A barbell rack has two hollow uprights, and in each a support tube slides up and down. This part guides the tube inside the upright. Heights count from the upright's top end.

- Upright: round, 76 mm outside, 73 mm bore.
- Support tube: 60 mm outside, powder coated. It must slide by hand and rock little.
- At its highest setting the tube's foot is 123 mm down.
- A locking knob with an 18 mm stem passes through to the tube from the rear, 29 mm down. Its pin carries the tube by a hole in the tube's rear wall, 29 mm behind the axis.
- A 4.2 mm screw in the upright's wall, 12 mm down and a quarter turn from the knob, is there to hold the part. Its tip stops 1.5 mm short of the tube.
- Load: 1,335 N on the support, 35 mm ahead of the tube's axis.
- Dry rooms; 40,000 a year.

The off-centre load tips the tube, so I want two guides as far apart as the tube's foot allows. A 120 mm sleeve guides at its mouth and 115 mm lower. The knob's pin holds the tube up 29 mm behind its axis, so the load's lever is 35 + 29 = 64 mm, and each end carries 1,335 x 64 / 115 = 743 N. PA6 slides well on paint, and 40,000 a year pays for an injection mould.

The core needs draft, which would leave the bore 2 mm wider at the foot. A small bead there brings it back to 60.6 mm, and it is low enough to strip off the core. The wall stays an even 2.8 mm. Four thin rings of 72.8 mm reach out to the upright, instead of a thick body that would sink and warp.

A 4 mm flange, 78 mm wide, rests on the upright's rim. The holes are 19 mm for the knob's stem and 4.5 mm for the screw, which stops the sleeve from turning or lifting out with the tube.

The part in CadQuery (millimetres):

```python
"""Upright sleeve. It guides the crutch at both ends: a bead at the foot takes back the bore's draft. Its rings fit the upright, and a screw pins it."""

from math import radians, tan
import cadquery as cq

WALL = 1.5
UPRIGHT_TUBE = (76, WALL)
CRUTCH_TUBE = (60, 2)
SCREW_CLEAR = 4.5
SLEEVE_KNOB_HOLE = 19
PLAY = 0.4
DRAFT, LONG_DRAFT = 1, 0.6  # degrees on mouldings; the second on long or thin walls
UPRIGHT_R, UPRIGHT_TOP, KNOB_Z, SLEEVE_SCREW_Z = UPRIGHT_TUBE[0] / 2, 937, 908, 925
SLEEVE_FLANGE = 4
SLEEVE_L, SLEEVE_PLAY, SLEEVE_WALL, SLEEVE_BEAD, SLEEVE_RINGS = 120, 0.6, 2.8, 1, (5, 45, 80, 116)


def bore(stock):
    return stock[0] - 2 * stock[-1]


def revolved(profile):
    """A solid of revolution about z from (radius, z) corners."""
    return cq.Workplane("XZ").polyline(profile).close().revolve(360, (0, 0), (0, 1))


def taper(length):
    return DRAFT if abs(length) < 30 else LONG_DRAFT


def draft(length):
    return length * tan(radians(taper(length)))


def ring(inside, outside, start, length):
    """A round wall that thins by its draft from start; the length may be negative."""
    lean = draft(abs(length))
    return revolved([(inside / 2, start), (outside / 2, start), (outside / 2 - lean, start + length), (inside / 2 + lean, start + length)])


inside, outside, foot = CRUTCH_TUBE[0] + SLEEVE_PLAY, bore(UPRIGHT_TUBE) - PLAY / 2, -SLEEVE_RINGS[-1]
r, wide = inside / 2, inside / 2 + SLEEVE_BEAD

# below its flange
sleeve = revolved([(r, 0), (wide, foot + 4), (r, foot + 1), (r, foot - 1), (wide, -SLEEVE_L), (wide + SLEEVE_WALL, -SLEEVE_L), (r + SLEEVE_WALL, 0)])
rib = revolved([(wide + 1, 1.3), (outside / 2, 1), (outside / 2, -0.5), (outside / 2 - 0.5, -1), (wide + 1, -1.3)])
for down in SLEEVE_RINGS:
    sleeve = sleeve.union(rib.translate((0, 0, -down)))
sleeve = sleeve.union(ring(inside, 2 * UPRIGHT_R + 2, 0, SLEEVE_FLANGE))

knob_hole = cq.Workplane("YZ", origin=(inside / 2, 0, KNOB_Z - UPRIGHT_TOP)).circle(SLEEVE_KNOB_HOLE / 2).extrude(10, both=True)
screw_hole = cq.Workplane("XZ", origin=(0, -inside / 2, SLEEVE_SCREW_Z - UPRIGHT_TOP)).circle(SCREW_CLEAR / 2).extrude(10, both=True)

result = sleeve.cut(knob_hole).cut(screw_hole)
```
